- Holds the limit switch that stops a rail cart at the end of its track; one on each end wall, 100 a year.
- Datum: cart's centreline and rail top. On both end walls, all that follows lies to the right of the centreline for someone who faces the wall.
- Wall: flat, with M8 tapped holes 403 mm from the centreline, at heights of 172 and 285 mm. A sensor hood ends at 352 mm and a sounder vent begins at 432 mm. The deck's underside is at 415 mm.
- Switch: mounts on an upright face square to the wall, 380 mm from the centreline. Four M4 screws, 20 mm apart across and 56 mm in height, centred 22 mm out from the wall and 85 mm high.
- A ramp on the track strikes its roller at a height of 30 mm, dragging with about 50 N along the track.
- Dust, and knocks from people walking past.

Wall face and switch face stand at right angles, so the natural form is an angle. Its legs are 38 mm: one covers the M8 holes and stays between hood and vent, the other takes the whole screw pattern.

The roller lies 142 mm below the lower bolt, so 50 N bends the bracket with 7.1 N m. The standing leg alone, 38 x 4 mm on edge, takes that at about 7 MPa. The 4 mm thickness is there for knocks. The bracket is 355 mm long, from 50 to 405 mm above the rail. Its upper free corner is rounded to R15, as people walk past it.

S235 sheet is laser-cut and bent once. The 9 mm wall holes are cut in the flat. The inner switch holes come within 2 mm of the bend and would be pulled out of shape, so all four are drilled at 4.5 mm after bending. It is painted.

CAD program (build123d, mm):

```python
"""Switch bracket. One leg lies on the wall along x, the other stands off it along z.

The origin is on the wall's face, 380 mm from the cart's centreline and 50 mm above the rail top.
x runs away from the centreline, y runs up.
"""

from build123d import *

SILL_H = 50
BRACKET_U, BRACKET_LEG, BRACKET_T, BRACKET_L, BRACKET_EAR = 380, 38, 4, 355, 15
BRACKET_BOLT_U = 403
BRACKET_BOLT_H = (172, 285)
SWITCH_Z = 22
SWITCH_H = 85
SWITCH_PITCH = (20, 56)
SWITCH_HOLE = 4.5


def grid(dx, dy, x=0, y=0):
    return [(x + i * dx / 2, y + j * dy / 2) for i in (-1, 1) for j in (-1, 1)]


BRACKET_BOLTS = [(BRACKET_BOLT_U, h) for h in BRACKET_BOLT_H]
SWITCH_SCREWS = grid(*SWITCH_PITCH, SWITCH_Z, SWITCH_H)
ON_FLOOR = (Align.CENTER, Align.CENTER, Align.MIN)


def holes(rows):
    """Round holes from rows of x, y and diameter."""
    with BuildSketch() as sketch:
        for x, y, d in rows:
            with Locations((x, y)):
                Circle(d / 2)
    return sketch.sketch


def angle(leg, t, r):
    """Section of a bent angle with its heel at the origin."""
    with BuildSketch() as sketch:
        RectangleRounded(3 * leg, 3 * leg, r + t, align=Align.MIN)
        with Locations((t, t)):
            RectangleRounded(3 * leg, 3 * leg, r, align=Align.MIN, mode=Mode.SUBTRACT)
        Rectangle(leg, leg, align=Align.MIN, mode=Mode.INTERSECT)
    return sketch.sketch


with BuildPart() as bracket:
    extrude(Plane.XZ * angle(BRACKET_LEG, BRACKET_T, BRACKET_T), -BRACKET_L)
    fillet(bracket.edges().filter_by(Axis.X).group_by(Axis.Z)[-1].sort_by(Axis.Y)[-1], BRACKET_EAR)
    extrude(holes([(u - BRACKET_U, h - SILL_H, 9) for u, h in BRACKET_BOLTS]), BRACKET_T, mode=Mode.SUBTRACT)
    with Locations(*[(0, h - SILL_H, z) for z, h in SWITCH_SCREWS]):
        Cylinder(SWITCH_HOLE / 2, BRACKET_T, rotation=(0, 90, 0), align=ON_FLOOR, mode=Mode.SUBTRACT)

result = bracket.part
```
